Front trim and insertion stop of a plug-in power unit. x from the centreline, y back from the bay's face, z up from the underside.
- Bay opening 106 x 42, pitch 110, shelf height 44.45.
- Steel panel behind, face y 0. Screws: 2.2 tapping at x −41, z 26 and x −26, z 15, from seats at y 2.5; M3 at x 41.3, z 36.4, in a collar of 4 diameter, 1 proud. Three more such collars, for the fan's screws: x 9.3, z 4.4 and 36.4; x 41.3, z 4.4.
- Lid slot: x −12.4 to −6.4, y 2–5.3, z 40.8–41.6.
- Folded handle: back y −3, x 0–53, z 2.3–36.3. Its lip (x −4.5 to 0, 1.5 thick, z 10.3–28.3) must be held, release at 3–30 N, and admit a fingertip.
- Hinge ears at x 45.7–52.1, z 2.1–4.9 and 33.7–36.5; latch spring between them.
- Fan opening 36.5, centre x 25.3, z 20.4; no 12 mm finger.
- Light rods 2.6: x −46, −41, −36, z 9.8.
- 200,000 a year.

Snap arms, grille and screw bosses in one piece call for injection moulding. PC-ABS V0 is flame retardant and tough enough for the arms. The body is 108 x 42.6 x 6, so its rim overlaps the bay on both sides. Walls are 1.5 with 1 degree of draft.

A recess 3 deep takes the handle, and a well beside the lip takes the fingertip. Two arms, 1.6 thick and 17 long, reach along the well. Their barbs, about 15 from the root, overlap the lip by 0.7, which takes 2.5 N per arm. Over 45 degree faces the pair releases at 7.5 N with friction of 0.2 and at 15 N with 0.5.

The grille has twelve openings of 11.5 x 6, with ribs behind the bars that bear on the panel. The three cross ribs run on into the well's wall, whose face is at x 6: if they ended with the grille, at x 6.05, they would leave a gap of 0.05, too thin for the mould's steel. A hook stands in the lid's slot, two bosses take the tapping screws, and a counterbored seat takes the M3 screw. The right rim is cut away where the handle swings.

The part in CadQuery (millimetres):

```python
"""Bezel."""

import cadquery as cq

W = 105
H = 41.6
T = 0.8
STEP = 3  # the cover's edges lie this far below its top
SEAM_Z = H - STEP - T  # where the cover lies on the base
SLOT = (-12.4, 2, -6.4, 5.3)
SINK_HOLE = 4.4
FAN = 40
FAN_PITCH = 32
FAN_X, FAN_Z = 25.3, (H - T) / 2  # midway between the underside and the cover
FAN_CORNER = (FAN - FAN_PITCH) / 2
FAN_HOLES = [(FAN_X + i * FAN_PITCH / 2, FAN_Z + k * FAN_PITCH / 2) for i in (-1, 1) for k in (-1, 1)]
BEZEL_W, BEZEL_H, BEZEL_D, WALL, DRAFT = 108, H + 1, 6, 1.5, 1
MID_Z = (T + SEAM_Z) / 2  # middle of handle and latch
RECESS_X, RECESS_D = -18, 3  # takes the folded handle
WELL = (RECESS_X, MID_Z - 12.5, 4.5, MID_Z + 12.5)  # room for a fingertip
LIP_H = 18
LIP_T = 1.5
SNAP_X, SNAP_T, SNAP_Z, SNAP_BACK = -1, 1.6, LIP_H / 2 + 0.2, -0.5
BARB, BARB_L = 0.7, 3  # with 45 degrees at the back, the two let go at about 8 N
SNAP_PRESS = 0.2  # the arms stay bent by this, and draw the handle onto its seat
CREST_Y = -RECESS_D - LIP_T - BARB + SNAP_PRESS
GRILLE, GRILLE_BAR, GRILLE_COUNT = (11.5, 6), 1, (3, 4)
GRILLE_PITCH = [size + GRILLE_BAR for size in GRILLE]
BEZEL_SCREWS = [(-41, 26), (-26, 15)]
BOSS_H = 2.5
CORNER_SCREW, CORNER_SEAT, CORNER_Y = FAN_HOLES[-1], 6, -2  # holds the bezel's right end; its tip pegs the fan's fourth hole
LAMP_X = (-46, -41, -36)
LAMP_Z = 9.8
LAMP_D = 2.6
PLATE_T = 1
END_PLAY = 0.5
BLOCK_X = (45.7, W / 2 - T - PLATE_T)
BLOCK_Z = (8.3, 17.2)
EAR_T = 2.8
EAR_Z = BLOCK_Z[1] - EAR_T


def across(y, x=0, z=0):
    """The plane at y, with x and z as its axes; it faces the front."""
    return cq.Workplane("XZ", origin=(x, y, z))


def rect(plane, u0, v0, u1, v1, grow=0):
    return plane.center((u0 + u1) / 2, (v0 + v1) / 2).rect(abs(u1 - u0) + 2 * grow, abs(v1 - v0) + 2 * grow)


HOOK = (SLOT[0] + 0.2, SLOT[1] + 0.2, SLOT[2] - 0.2, SLOT[3] - 0.2)  # stands in the cover's slot
HOOK_Z = H - T - 0.1
BARB_SECTION = [(-BEZEL_D, SNAP_Z - 0.1), (CREST_Y, LIP_H / 2 - BARB), (CREST_Y + BARB + 0.1, LIP_H / 2 + 0.1), (SNAP_BACK, SNAP_Z),
                (SNAP_BACK, SNAP_Z + SNAP_T / 2), (-BEZEL_D, SNAP_Z + SNAP_T / 2)]

inner, back, ears = BEZEL_W / 2 - WALL, RECESS_D - WALL, BLOCK_X[0] - 0.3
wide, high = [count * pitch + GRILLE_BAR for count, pitch in zip(GRILLE_COUNT, GRILLE_PITCH)]

outline = cq.Sketch().rect(BEZEL_W, BEZEL_H).vertices().fillet(1.5)
bezel = across(0, z=BEZEL_H / 2).placeSketch(outline).extrude(BEZEL_D, taper=DRAFT)

# recess for the handle
bezel = bezel.cut(rect(across(-BEZEL_D), RECESS_X, WALL, inner, BEZEL_H - WALL).extrude(RECESS_D - BEZEL_D, taper=DRAFT))
bezel = bezel.cut(rect(across(-BEZEL_D), *WELL).extrude(-BEZEL_D, taper=DRAFT))

# the cam swings through the rim
bezel = bezel.cut(
    rect(across(-BEZEL_D), inner - 1, MID_Z - EAR_Z - END_PLAY, BEZEL_W, MID_Z + EAR_Z + END_PLAY).extrude(-WALL)
)

# cored out from behind
bezel = bezel.cut(rect(across(0), -inner, WALL, RECESS_X - WALL, BEZEL_H - WALL).extrude(BEZEL_D - WALL, taper=DRAFT))
core = (
    rect(across(0), RECESS_X, WALL, inner, BEZEL_H - WALL).extrude(back)
    .cut(rect(across(0), *WELL, WALL).extrude(back))
    .cut(rect(across(0), HOOK[0], HOOK_Z - WALL, HOOK[2], BEZEL_H).extrude(back))
    .cut(rect(across(0), CORNER_SCREW[0] - FAN_CORNER, MID_Z + high / 2 - GRILLE_BAR,
              ears, CORNER_SCREW[1] + FAN_CORNER).extrude(back))
)
bezel = bezel.cut(core)

# grille, and ways for the latch and the ears
grille = (
    across(-back, FAN_X, MID_Z)
    .rarray(*GRILLE_PITCH, *GRILLE_COUNT)
    .rect(*GRILLE)
    .extrude(WALL)
    .edges("|Y")
    .fillet(0.8)
)
bezel = bezel.cut(grille)
bezel = bezel.cut(rect(across(-back), FAN_X + wide / 2, MID_Z - BLOCK_Z[0], inner, MID_Z + BLOCK_Z[0]).extrude(WALL))
for way in (-1, 1):
    bezel = bezel.cut(
        rect(across(-back), ears, MID_Z + way * (EAR_Z - 0.4), inner, MID_Z + way * (MID_Z - WALL)).extrude(WALL)
    )

# ribs behind the grille's bars; they bear on the front plate, and the cross ribs start inside the well's wall
left, right = WELL[2] + WALL / 2, FAN_X + wide / 2
ribs = across(-back, (left + right) / 2, MID_Z)
bezel = bezel.union(ribs.rarray(*GRILLE_PITCH, 1, GRILLE_COUNT[1] - 1).rect(right - left, GRILLE_BAR).extrude(-back))
ribs = across(-back, FAN_X, MID_Z)
bezel = bezel.union(ribs.rarray(*GRILLE_PITCH, GRILLE_COUNT[0] - 1, 1).rect(GRILLE_BAR, high).extrude(-back))

# screw bosses
for x, z in BEZEL_SCREWS:
    foot, front = cq.Vector(x, BOSS_H, z), cq.Vector(0, -1, 0)
    bezel = bezel.union(cq.Workplane(obj=cq.Solid.makeCone(2.2, 2.35, BOSS_H + BEZEL_D - WALL, foot, front)))
    bezel = bezel.cut(cq.Workplane(obj=cq.Solid.makeCone(0.93, 0.85, BOSS_H + BEZEL_D - 1, foot, front)))

bezel = (
    bezel.copyWorkplane(across(-RECESS_D))
    .pushPoints([CORNER_SCREW])
    .cboreHole(SINK_HOLE, CORNER_SEAT, RECESS_D + CORNER_Y)
)

# snap arms with their barbs
for way in (-1, 1):
    arm = rect(across(SNAP_BACK), RECESS_X - 1, MID_Z + way * SNAP_Z, SNAP_X, MID_Z + way * (SNAP_Z + SNAP_T))
    bezel = bezel.union(arm.extrude(BEZEL_D + SNAP_BACK, taper=DRAFT / 2))
    barb = (
        cq.Workplane("YZ", origin=(SNAP_X - BARB_L - 0.1, 0, 0))
        .polyline([(y, MID_Z + way * z) for y, z in BARB_SECTION])
        .close()
        .extrude(BARB_L)
    )
    bezel = bezel.union(barb)

bezel = bezel.cut(across(0).pushPoints([(x, LAMP_Z) for x in LAMP_X]).circle(LAMP_D / 2 + 0.1).extrude(BEZEL_D))

# hook under the cover
bezel = bezel.union(rect(across(0), HOOK[0], HOOK_Z - WALL, HOOK[2], HOOK_Z).extrude(-HOOK[3], taper=DRAFT / 2))
bezel = bezel.union(rect(cq.Workplane("XY", origin=(0, 0, HOOK_Z - 0.1)), *HOOK, -0.1).extrude(T))

result = bezel
```
